- 5,000 a year. Closes the rear of an oil-filled gear case, and carries the fast input shaft and the motor's adapter.
- Millimetres from output axis (x, y up) and output shaft shoulder (z rearward).
- Case face at z166; a 0.5 gasket, squeezed to 0.4, puts the cover's joint face at z166.4. Joint: octagon (±46.5,−80.5/119.5), (±74,−40.5/79.5). M8 screws at (±27.5,−72.5/111.5), (±66.5,−33.5/19.5/72.5). The case holds 6 mm dowels at (0,−70.5/109.5). Gasket window: (±51.5,−58.5), (±53.5,−25/75), (±36.5,100).
- Input axis at y5: seal 52×7 from z167.5; bearing 72×19 from z178, held both ways, 3.6 kN; bearing 75×16 from z226, free to float 0.5, 1.5 kN. Both bearings go in from the motor side.
- Motor adapter: bore 82 on the input axis, seat z223, six M8 on a 96 circle from 0°. It carries a 20 kg motor.
- A shaft end, radius 9.5 at y55, turns up to z168.
- Oil goes in at the top and must drain fully at the bottom, through M12×1.5 plugs.

Seal, bearings and adapter must share one axis. I put all their seats in one die casting of A380 and cut them in one set-up. The bores step up toward the motor, 52, 72 and 75, so tools and bearings enter from the same side. A 47 opening stops the seal, and a circlip groove behind the 72 bearing holds it.

The rear bearing sits in a sleeve of 81.96 outside, which also centres the adapter and takes its shear. Its wall is 3.5 mm. Six blind M8 holes, threaded 15 deep, lie in beads around the hub and do not open into the oil.

The dish has 4 mm walls. The joint face is cored in pockets outside a 5 mm sealing land, which keeps the 9 mm rim from being solid. One dowel enters a round hole and the other a slot of 6.02 × 7, so a small error in dowel spacing cannot jam the cover. A 5 mm slot opens the lower plug boss to the floor for draining.

The model, in CadQuery:

```python
"""Cover."""

import cadquery as cq
from math import atan2, cos, degrees, radians, sin, tan

INPUT_Y = 5
WALL, DRAFT, CORE_DRAFT, EDGE_R, CORE_R = 4, 1, 2, 2, 1
STOCK = 0.5  # on the machined faces of castings
FLOAT = 0.5  # end room of the rear bearing
POINT = 140  # drill point
TAP_DRILL = {6: 5, 8: 6.8, 10: 8.5, 12: 10.5}
RIM_T, JOINT_Z = 9, 166
GASKET_T, GASKET_SQUEEZE = 0.5, 0.1
COVER_Z = JOINT_Z + GASKET_T - GASKET_SQUEEZE
DISH_Z = 202
HUB_Z = 223
RIM_Y = 19.5  # middle of the rim
RIM = [(46.5, -100), (74, -60), (74, 60), (46.5, 100)]
RIM_SCREWS = [(s * x, RIM_Y + y) for s in (1, -1) for x, y in [(27.5, 92), (66.5, 53), (66.5, 0), (66.5, -53), (27.5, -92)]]
RIM_HOLE_D = 9
GASKET_WINDOW = [(51.5, -58.5), (53.5, -25), (53.5, 75), (36.5, 100)]
RIM_DOWELS = [(0, RIM_Y + 90), (0, RIM_Y - 90)]
INNER_RIB_W = 3
DOWEL_D = 6
DOWEL_SLOT_W, DOWEL_SLOT_L = 6.02, 7  # 6 F8, for the second dowel
DISH = [(39.5, -83.5), (58, -56.5), (58, 56.5), (39.5, 83.5)]
HUB_D, HUB_BEAD_D, HUB_BOSS_D = 110, 17, 14  # a bead runs along each screw
HUB_PCD, HUB_TAP = 96, (8, 15, 18)  # the flange is screwed on from the motor side
RIM_POCKET_W, RIM_BOSS_D, RIM_LAND_W = 10, 15, 5  # cored in the joint face
COVER_RIB_X, COVER_RIB_H = 20, 12  # inside the dish
PLUG_Z, PLUG_SEAT, PLUG_SPOT_D, PLUG_M, PLUG_L = 190, 82.5, 19, 12, 12  # M12 x 1.5
DRAIN_SLOT_W = 5  # opens the lower boss down to the floor
SLEEVE_D = 81.96
IN_FRONT = (30, 72, 19, 178)  # 6306-2RS, locates its shaft
IN_REAR = (45, 75, 16, 226)  # 6009-2RS, floating
IN_SEAL = (28, 52, 7, 167.5)  # its track is smaller than the bearing that passes over it
SEAL_STOP_D = 47
SEAL_LEAD = (1.4, 1.2)
CLIPS = {19: (18, 1.3, 1.2), 25: (23.9, 1.3, 1.2), 30: (28.6, 1.6, 1.5),  # DIN 471: groove diameter and width, thickness
         62: (65, 2.15, 2), 72: (75, 2.65, 2.5)}  # DIN 472


def rear(bearing):
    return bearing[3] + bearing[2]


def polar(d, angles, y=0):
    return [(d / 2 * cos(radians(a)), y + d / 2 * sin(radians(a))) for a in angles]


INPUT_SEAT_Z = IN_REAR[3] - FLOAT
SLEEVE_Z = rear(IN_REAR)
HUB_ANGLES = range(0, 360, 60)
HUB_HOLES = polar(HUB_PCD, HUB_ANGLES, INPUT_Y)
PLUGS = [cq.Location((0, RIM_Y + side * PLUG_SEAT, PLUG_Z), (1, 0, 0), -90 * side) for side in (1, -1)]


def outline(half, y=0, inset=0, radius=0):
    """A symmetric section from its right half."""
    points = [(a, b + y) for a, b in half] + [(-a, b + y) for a, b in half[::-1]]
    wire = cq.Wire.makePolygon([cq.Vector(a, b, 0) for a, b in points], close=True)
    if inset:
        wire = wire.offset2D(-inset, "intersection")[0]
    if radius:
        wire = wire.fillet2D(radius, wire.Vertices())
    return wire


def drafted(section, z0, z1, angle=DRAFT, radius=0):
    """The section drawn from z0 to z1, narrowing by the angle, with its far end rounded."""
    prism = cq.Workplane(obj=section).toPending().extrude(z1 - z0, taper=angle).translate((0, 0, z0))
    if radius:
        prism = prism.faces(">Z" if z1 > z0 else "<Z").edges().fillet(radius)
    return prism


def spun(profile, x=0, y=0):
    """A body of revolution through (diameter, z) points."""
    points = [(d / 2, z) for d, z in profile]
    return cq.Workplane("XZ").polyline(points).close().revolve(360, (0, 0, 0), (0, 1, 0)).translate((x, y, 0))


def solid(profile, x=0, y=0):
    """The same, closed along the axis."""
    return spun([(0, profile[0][1]), *profile, (0, profile[-1][1])], x, y)


def pin(d, z0, z1, x=0, y=0, angle=0):
    """A cylinder, or a cone that narrows from z0 to z1."""
    return solid([(d, z0), (d - 2 * abs(z1 - z0) * tan(radians(angle)), z1)], x, y)


def tip(d):
    return d / 2 / tan(radians(POINT / 2))


def tapped(m, thread, depth, sink=0):
    """A blind tapped hole from z = 0 upward, with its countersink and drill point."""
    core, sink = TAP_DRILL[m], sink or m + 1
    return spun([(0, 0), (sink, 0), (m, (sink - m) / 2), (m, thread), (core, thread), (core, depth), (0, depth + tip(core))])


def dowel_seats(pair, z0, z1):
    """A reamed hole locates the piece. A short slot that points at it stops the piece turning, whatever the dowels' distance."""
    (x0, y0), (x1, y1) = pair
    hole = cq.Workplane(origin=(x0, y0, z0)).circle(DOWEL_D / 2).extrude(z1 - z0)
    slot = (cq.Workplane(origin=(x1, y1, z0))
            .slot2D(DOWEL_SLOT_L, DOWEL_SLOT_W, degrees(atan2(y1 - y0, x1 - x0))).extrude(z1 - z0))
    return hole.union(slot)


def at(points, z, way=1):
    """Places on the plane z whose own z runs toward the motor (1) or away from it (-1)."""
    return [cq.Location((x, y, z), (1, 0, 0), 90 - 90 * way) for x, y in points]


def placed(tool, places):
    """The tool at each of the places."""
    body = tool.solids().val()
    return cq.Workplane(obj=cq.Compound.makeCompound([body.moved(place) for place in places]))


def groove(d, z, way=1):
    """The circlip groove (diameter, from, to) beside the face z."""
    return (CLIPS[d][0], *sorted((z, z + way * CLIPS[d][1])))


def lead(d, depth):
    """The cored lead of a hole that is drilled to d, from z = 0 upward."""
    return pin(d - 0.3, -STOCK, depth, angle=1.5)


def rounded(width, height, radius=3):
    wire = cq.Workplane().rect(width, height).val()
    return wire.fillet2D(radius, wire.Vertices())


def plug_cores(places):
    return placed(pin(TAP_DRILL[PLUG_M] - 0.2, 3, 2 - PLUG_L, angle=CORE_DRAFT), places)


def plug_seat():
    return solid([(PLUG_M, -PLUG_L - 1), (PLUG_M, 0), (PLUG_SPOT_D, 0), (PLUG_SPOT_D, 3)])


def rim_step():
    """Takes the metal out of the cover's lower corners, which face the oil room"""
    return drafted(outline(GASKET_WINDOW, radius=EDGE_R), COVER_Z - STOCK, COVER_Z + RIM_T - WALL, 4, CORE_R)


def rim_cores():
    """Pockets in the joint face of the cover, outside the land that seals, and leads for its screws and dowels"""
    joint, floor = COVER_Z - STOCK, COVER_Z + RIM_T - WALL
    slope = (floor - joint) * tan(radians(4))  # the pockets are drawn at their floor, and widen toward the joint
    pockets = (
        cq.Sketch()
        .face(outline(RIM, RIM_Y, WALL + slope))
        .face(outline(RIM, RIM_Y, WALL + RIM_POCKET_W - slope), mode="s")
        .face(outline(GASKET_WINDOW, inset=-RIM_LAND_W - slope), mode="s")
        .push(RIM_SCREWS + RIM_DOWELS).circle(RIM_BOSS_D / 2 + slope, mode="s").reset()
        .clean()
        # the corners that point into a pocket, at x = 39.3, stay sharp
        .vertices().filter(lambda v: not 38 < abs(v.X) < 40).fillet(1.6 - slope).reset()
    )
    leads = [placed(lead(d, RIM_T), at(places, COVER_Z)) for places, d in [(RIM_SCREWS, RIM_HOLE_D), (RIM_DOWELS, DOWEL_D - 0.2)]]
    return leads + [drafted(pocket.outerWire(), floor, joint, -4).faces(">Z").edges().fillet(CORE_R)
                    for pocket in pockets.faces().vals()]


def hub_pocket(z, inset=0):
    """The section at z of the pocket between two screws of the hub."""
    section = (
        cq.Sketch()
        .circle(HUB_D / 2 - WALL - inset)
        .circle(SLEEVE_D / 2 + 0.8 + inset, mode="s")
        .polygon([(0, 0), *polar(2 * HUB_D, HUB_ANGLES[:2]), (0, 0)], mode="i")
        .push(polar(HUB_PCD, HUB_ANGLES[:2])).circle(HUB_BOSS_D / 2 + inset, mode="s").reset()
        .vertices().fillet(1.8 - inset).reset()
    )
    return section.faces().val().outerWire().moved(cq.Location((0, 0, z)))


def hub_core():
    """The core of that pocket, narrowing toward the dish."""
    top = HUB_Z + STOCK
    slope = (top - DISH_Z) * tan(radians(CORE_DRAFT))
    core = cq.Solid.makeLoft([hub_pocket(top), hub_pocket(DISH_Z, slope)], True)
    return cq.Workplane(obj=core).faces("<Z").edges().fillet(CORE_R)


def cover_casting():
    floor, face, boss_z, land_z = DISH_Z - WALL, COVER_Z - STOCK, PLUG_Z - 10, rear(IN_FRONT) + 5

    boss = drafted(rounded(PLUG_SPOT_D, 2 * PLUG_L), boss_z, DISH_Z, -CORE_DRAFT)
    drain = drafted(rounded(DRAIN_SLOT_W, 3 * PLUG_L, CORE_R), boss_z, PLUG_Z - 3, CORE_DRAFT)
    bosses = (
        boss.translate((0, RIM_Y + PLUG_SEAT, 0))
        .union(boss.translate((0, RIM_Y - PLUG_SEAT, 0)))
        .cut(drain.translate((0, RIM_Y - PLUG_SEAT, 0)))
    )

    rib = drafted(cq.Workplane().slot2D(2 * PLUG_SEAT + INNER_RIB_W, INNER_RIB_W, 90).val(),
                  floor - COVER_RIB_H, DISH_Z, -CORE_DRAFT)
    room = (
        drafted(outline(DISH, RIM_Y, WALL, 3), face, floor, 1.5, 1.5)
        .union(rim_step())
        .cut(solid([(IN_SEAL[1] + 9, face), (IN_SEAL[1] + 9.6, IN_FRONT[3] - WALL),
                    (IN_FRONT[1] + 9, IN_FRONT[3] - WALL), (IN_FRONT[1] + 11, floor)], 0, INPUT_Y))
        .cut(bosses)
        .cut(rib.translate((COVER_RIB_X, RIM_Y, 0)))
        .cut(rib.translate((-COVER_RIB_X, RIM_Y, 0)))
    )

    cover = (
        drafted(outline(DISH, RIM_Y, radius=EDGE_R + 1), COVER_Z + RIM_T - 1, DISH_Z, radius=1.5)
        .union(drafted(outline(RIM, RIM_Y, radius=EDGE_R), face, COVER_Z + RIM_T, 1.5))
    )
    cover = cover.faces("|Z").faces(">Z[1]").edges().fillet(0.8)  # around the top of the rim
    cover = (
        cover
        .union(pin(HUB_D, HUB_Z + STOCK, DISH_Z, 0, INPUT_Y, -DRAFT))
        .union(pin(SLEEVE_D + STOCK, SLEEVE_Z + STOCK, HUB_Z, 0, INPUT_Y, -DRAFT))
    )
    for x, y in HUB_HOLES:
        cover = cover.union(pin(HUB_BEAD_D, HUB_Z + STOCK, DISH_Z, x, y, -DRAFT))
    core = hub_core()
    for angle in HUB_ANGLES:
        cover = cover.cut(core.rotate((0, 0, 0), (0, 0, 1), angle).translate((0, INPUT_Y, 0)))
    cover = cover.cut(room)
    for d, z0, z1 in [(IN_REAR[1] - 0.6, SLEEVE_Z + STOCK, land_z), (IN_FRONT[1] - 0.6, land_z, IN_FRONT[3] + STOCK),
                      (IN_SEAL[1] - 0.6, IN_FRONT[3] + STOCK, IN_SEAL[3] + STOCK), (SEAL_STOP_D, IN_SEAL[3] + STOCK, face)]:
        cover = cover.cut(pin(d, z0, z1, 0, INPUT_Y, DRAFT))
    cover = cover.cut(placed(lead(TAP_DRILL[8], HUB_Z - DISH_Z + 1), at(HUB_HOLES, HUB_Z, -1)))
    for tool in [plug_cores(PLUGS), *rim_cores()]:
        cover = cover.cut(tool)
    return cover


cover = (
    cover_casting()
    .cut(cq.Workplane(origin=(0, RIM_Y, COVER_Z - 5)).box(200, 260, 10))
    .cut(spun([(0, SLEEVE_Z + 1), (HUB_D + 10, SLEEVE_Z + 1), (HUB_D + 10, HUB_Z), (SLEEVE_D, HUB_Z),
               (SLEEVE_D, SLEEVE_Z - 0.5), (SLEEVE_D - 1, SLEEVE_Z), (0, SLEEVE_Z)], 0, INPUT_Y))
    .cut(solid([(IN_SEAL[1], IN_SEAL[3]), (IN_SEAL[1], IN_FRONT[3] - SEAL_LEAD[1]), (IN_SEAL[1] + SEAL_LEAD[0], IN_FRONT[3]),
                (IN_FRONT[1], IN_FRONT[3]), (IN_FRONT[1], INPUT_SEAT_Z), (IN_REAR[1], INPUT_SEAT_Z),
                (IN_REAR[1], SLEEVE_Z - 0.5), (IN_REAR[1] + 1, SLEEVE_Z)], 0, INPUT_Y))
    .cut(pin(*groove(IN_FRONT[1], rear(IN_FRONT)), 0, INPUT_Y))
    .cut(dowel_seats(RIM_DOWELS, COVER_Z, COVER_Z + RIM_T))
)
for places, hole in [(at(RIM_SCREWS, COVER_Z), pin(RIM_HOLE_D, 0, RIM_T)),
                     (at(HUB_HOLES, HUB_Z, -1), tapped(*HUB_TAP)),
                     (PLUGS, plug_seat())]:
    cover = cover.cut(placed(hole, places))

result = cover
```
